- Housing of a 25 W induction motor with a brake behind it. Heights from the flange face, negative toward the rear.
- Gearbox: 80 mm square face, four M5 screws on a 94 mm circle.
- Front shield: 75 mm rim, 6 mm deep, pressed in.
- Stator: steel stack, 73.09 mm across, from -24 to -56 mm. The rotor's air gap is only 0.3 mm.
- Rear bearing: 30 x 9 mm, from -71 to -80 mm.
- Brake on the rear face at -83 mm: 24 mm spigot, M3 screws at radius 24.8 mm at 90, 210 and 330°.
- Also M3 at radius 32 mm: cover posts at -5 and 175°, a rectifier at 60°. The brake cover, 75.6 mm inside, slips over the rear end to -77.4 mm.
- Lead grommet: 9 mm hole, 3 mm wall, at 112.5°, -14.5 mm. An M4 earth screw.
- Sheds about 40 W for up to 30 minutes. 5,000 a year.

An air gap of 0.3 mm leaves little room for eccentricity. Flange face, shield seat, stator bore and bearing seat are therefore turned in one chucking, on a die casting that already has the flange, barrel and rear wall.

A380 carries heat well, but it grows more than steel: over 80 K, about 0.06 mm on 73 mm. The stator is 0.09 mm oversize for its bore, so it stays tight when hot. The case is heated to take it.

The wall is about 2.9 mm round the stator. Ahead of the stack the bore opens to 73.8 mm, so the stator slides in freely until it reaches its seat.

The rear wall is only 3 mm thick, too little for M3 threads. Bosses 4.5 mm high stand inside it at each screw, and those near the rim run out into the barrel. The rear end is turned to 75.2 mm for the cover, and a spot-faced seat with a boss behind it takes the earth screw.

The part in build123d (millimetres):

```python
"""Motor case."""

from functools import cache
from math import cos, radians, sin, tan
from build123d import *

FRAME = 80
FRAME_R = 6.5
BOLT_CIRCLE = 94
BOLT_HOLE = 5.5
CORNERS = (45, 135, 225, 315)
MOTOR_L = 130
STOCK = 0.5  # on the machined faces of die castings
CAST_FILLET = 0.8
LEAD_IN = 0.4
SEAM_CHAMFER = 0.5
MOTOR_BEARING = (10, 30, 9, 16.4)  # 6200
EDGE_R = 0.8
FLANGE_T, FLANGE_DRAFT, FLANGE_BLEND = 7, 1.5, 1
BODY_D, BODY_DRAFT = 79.4, 0.55  # 79 across, drafted from the flange
BODY_L = 83
COVER_H = 52.6
COVER_D = 77.2
COVER_T = 0.8
SEAM_GAP = 0.4  # the cover seats on its two posts
SEAM_Z = COVER_H + SEAM_GAP - MOTOR_L
COVER_PLAY = 0.4
SPIGOT_D = COVER_D - 2 * COVER_T - COVER_PLAY
REAR_WALL, REAR_BOSS_D, REAR_HOLE_D, SCREW_BOSS_D, SCREW_BOSS_H = 3, 36, 24, 7, 4.5
BORE_DRAFT = 1.1
REAR_BEARING_Z = REAR_WALL - BODY_L
SHIELD_D = 75
SHIELD_DEPTH = 6
STATOR_D = 73
STATOR_LEAD_D = 73.8
SHEET_T, SHEETS, STACK_Z = 0.5, 64, -56
STACK_L = SHEET_T * SHEETS
LEAD_ANGLE = 112.5
MOTOR_LEADS_Z = -14.5
MOTOR_GROMMET = (9, 3, 6, 12.5, 1.5)
EARTH_ANGLE, EARTH_Z, EARTH_SPOT_R, EARTH_SPOT_D, EARTH_BOSS_R = 146, -71, 38.7, 10, 31.5
COVER_SCREW_R = 32
COVER_SCREW_ANGLES = (-5, 175)
YOKE_SCREW_R = 24.8
YOKE_SCREW_ANGLES = (90, 210, 330)
RECTIFIER_ANGLE = 60
BASE = (Align.CENTER, Align.CENTER, Align.MIN)
FLIP = Rot(180, 0, 0)


def slope(angle):
    return tan(radians(angle))


def polar(r, angle):
    return r * cos(radians(angle)), r * sin(radians(angle))


def radial(r, angle, z):
    """A place on a cylinder, with its z pointing outward."""
    return Rot(0, 0, angle) * Pos(r, 0, z) * Rot(0, 90, 0)


def body_r(z):
    return BODY_D / 2 + (z + FLANGE_T) * slope(BODY_DRAFT)


BOLTS_AT = [polar(BOLT_CIRCLE / 2, a) for a in CORNERS]
REAR_TAPS_AT = [polar(YOKE_SCREW_R, a) for a in YOKE_SCREW_ANGLES] + [polar(COVER_SCREW_R, a) for a in (*COVER_SCREW_ANGLES, RECTIFIER_ANGLE)]


def half_section(*points):
    """A section of (radius, height) points, to revolve about Z."""
    with BuildSketch(Plane.XZ) as section:
        Polygon(*points, align=None)
    return section.sketch


def cone(d, z0, z1, draft):
    """A round boss or core, d across at z0, that narrows by its draft toward z1 (widens, if the draft is negative)."""
    with BuildPart() as boss:
        revolve(half_section((0, z0), (d / 2, z0), (d / 2 - abs(z1 - z0) * slope(draft), z1), (0, z1)), Axis.Z)
    return boss.part


def rounded_core(core, end):
    """A core with the edge of its upper (-1) or lower (0) end rounded."""
    return core.solid().fillet(CAST_FILLET, core.edges().group_by(Axis.Z)[end])


def seat(d, depth, lead_in=LEAD_IN):
    """A bore that goes down from z = 0, with its lead-in."""
    with BuildPart() as bore:
        revolve(half_section((0, 0), (d / 2 + lead_in, 0), (d / 2, -lead_in), (d / 2, -depth), (0, -depth)), Axis.Z)
    return bore.part


REAR_SHOULDER = REAR_BEARING_Z + MOTOR_BEARING[2]
MOTOR_MOUTH_D = STATOR_D - 0.5 + 2 * (STOCK - STACK_Z - STACK_L) * slope(BORE_DRAFT)


def motor_room():
    """The room that the core forms, with the bosses that stand on the rear wall."""
    floor, boss_top = REAR_BEARING_Z, REAR_BEARING_Z + SCREW_BOSS_H
    with BuildPart() as room:
        add(cone(MOTOR_MOUTH_D, STOCK, floor, BORE_DRAFT))
        add(cone(REAR_BOSS_D, REAR_SHOULDER, floor, -3.3), mode=Mode.SUBTRACT)
        with BuildSketch(Plane.XY.offset(boss_top)):
            with PolarLocations(YOKE_SCREW_R, len(YOKE_SCREW_ANGLES), YOKE_SCREW_ANGLES[0]):
                Circle(SCREW_BOSS_D / 2)
            for a in (*COVER_SCREW_ANGLES, RECTIFIER_ANGLE):  # these run out to the wall
                SlotCenterPoint(polar(STATOR_D / 2, a), polar(COVER_SCREW_R, a), SCREW_BOSS_D)
        extrude(amount=SCREW_BOSS_H, dir=(0, 0, -1), taper=-4.5, mode=Mode.SUBTRACT)
        with BuildSketch(Plane.XY.offset(EARTH_Z + 4)):
            with PolarLocations(EARTH_BOSS_R + 4, 1, EARTH_ANGLE):
                RectangleRounded(8, 8, 1.5)
        extrude(amount=EARTH_Z + 4 - floor, dir=(0, 0, -1), taper=-2.5, mode=Mode.SUBTRACT)
        fillet(room.edges().group_by(Axis.Z)[0], CAST_FILLET)
        add(rounded_core(cone(MOTOR_BEARING[1] - 0.5, REAR_SHOULDER, floor + STOCK, 3.3), 0))
        add(cone(REAR_HOLE_D - 0.6, floor + STOCK, -BODY_L - STOCK, 5))
    return room.part


@cache
def motor_casting():
    root = body_r(-FLANGE_T)
    with BuildPart() as casting:
        with BuildSketch(Plane.XY.offset(STOCK)):
            RectangleRounded(FRAME, FRAME, FRAME_R)
        outline = extrude(amount=FLANGE_T + STOCK + FLANGE_BLEND, dir=(0, 0, -1), taper=FLANGE_DRAFT, mode=Mode.PRIVATE)
        add(split(outline, Plane.XY.offset(-FLANGE_T), mode=Mode.PRIVATE))
        fillet(casting.edges().group_by(Axis.Z)[0], EDGE_R)
        with BuildSketch(Plane.XZ) as barrel:
            Polygon((0, -FLANGE_T + 2), (root + 2 * FLANGE_BLEND, -FLANGE_T + 2), (root + 2 * FLANGE_BLEND, -FLANGE_T), (root, -FLANGE_T), (body_r(SEAM_Z), SEAM_Z),
                    (SPIGOT_D / 2 + STOCK + 0.2, SEAM_Z), (SPIGOT_D / 2 + STOCK, -BODY_L - STOCK), (0, -BODY_L - STOCK), align=None)
            fillet(barrel.vertices().sort_by_distance((root, -FLANGE_T, 0))[0], FLANGE_BLEND)
        tube = revolve(barrel.sketch, Axis.Z, mode=Mode.PRIVATE)
        add(tube & outline)
        add(split(tube, Plane.XY.offset(-FLANGE_T - FLANGE_BLEND), Keep.BOTTOM, mode=Mode.PRIVATE))
        add(motor_room(), mode=Mode.SUBTRACT)
    return casting.part


MOTOR_BORE = [(SHIELD_D / 2 + LEAD_IN, 0), (SHIELD_D / 2, -LEAD_IN), (SHIELD_D / 2, -SHIELD_DEPTH), (STATOR_LEAD_D / 2, -SHIELD_DEPTH),
              (STATOR_LEAD_D / 2, STACK_Z + STACK_L + 1), (STATOR_D / 2, STACK_Z + STACK_L), (STATOR_D / 2, STACK_Z)]
MOTOR_SPIGOT = [(SPIGOT_D / 2 - 0.6, -BODY_L), (SPIGOT_D / 2, 0.6 - BODY_L), (SPIGOT_D / 2, SEAM_Z)]


@cache
def make_motor_case():
    rear = -BODY_L
    with BuildPart() as case:
        add(motor_casting())
        split(bisect_by=Plane.XY, keep=Keep.BOTTOM)
        chamfer(case.faces().sort_by(Axis.Z)[-1].outer_wire().edges(), SEAM_CHAMFER)
        revolve(half_section((0, 0), *MOTOR_BORE, (0, STACK_Z)), Axis.Z, mode=Mode.SUBTRACT)
        with Locations((0, 0, REAR_SHOULDER)):
            add(seat(MOTOR_BEARING[1], MOTOR_BEARING[2]), mode=Mode.SUBTRACT)
        # rear face, spigot for the cover, register for the brake
        revolve(half_section((0, rear), *MOTOR_SPIGOT, (FRAME, SEAM_Z), (FRAME, rear - 1), (0, rear - 1)), Axis.Z, mode=Mode.SUBTRACT)
        with Locations(Pos(0, 0, rear) * FLIP):
            add(seat(REAR_HOLE_D, REAR_WALL + 1), mode=Mode.SUBTRACT)
        with Locations(*BOLTS_AT):
            Hole(BOLT_HOLE / 2, FLANGE_T + 1)
        with Locations(*[Pos(*at, rear) * FLIP for at in REAR_TAPS_AT]):
            Hole(3 / 2, REAR_WALL + SCREW_BOSS_H)
        with Locations(radial(FRAME / 2, LEAD_ANGLE, MOTOR_LEADS_Z)):
            Hole(MOTOR_GROMMET[0] / 2, 6)
        with Locations(radial(EARTH_SPOT_R, EARTH_ANGLE, EARTH_Z)):
            Cylinder(EARTH_SPOT_D / 2, 2, align=BASE, mode=Mode.SUBTRACT)
            Hole(4 / 2, EARTH_SPOT_R - EARTH_BOSS_R + 1)
    return case.part


result = make_motor_case()
```
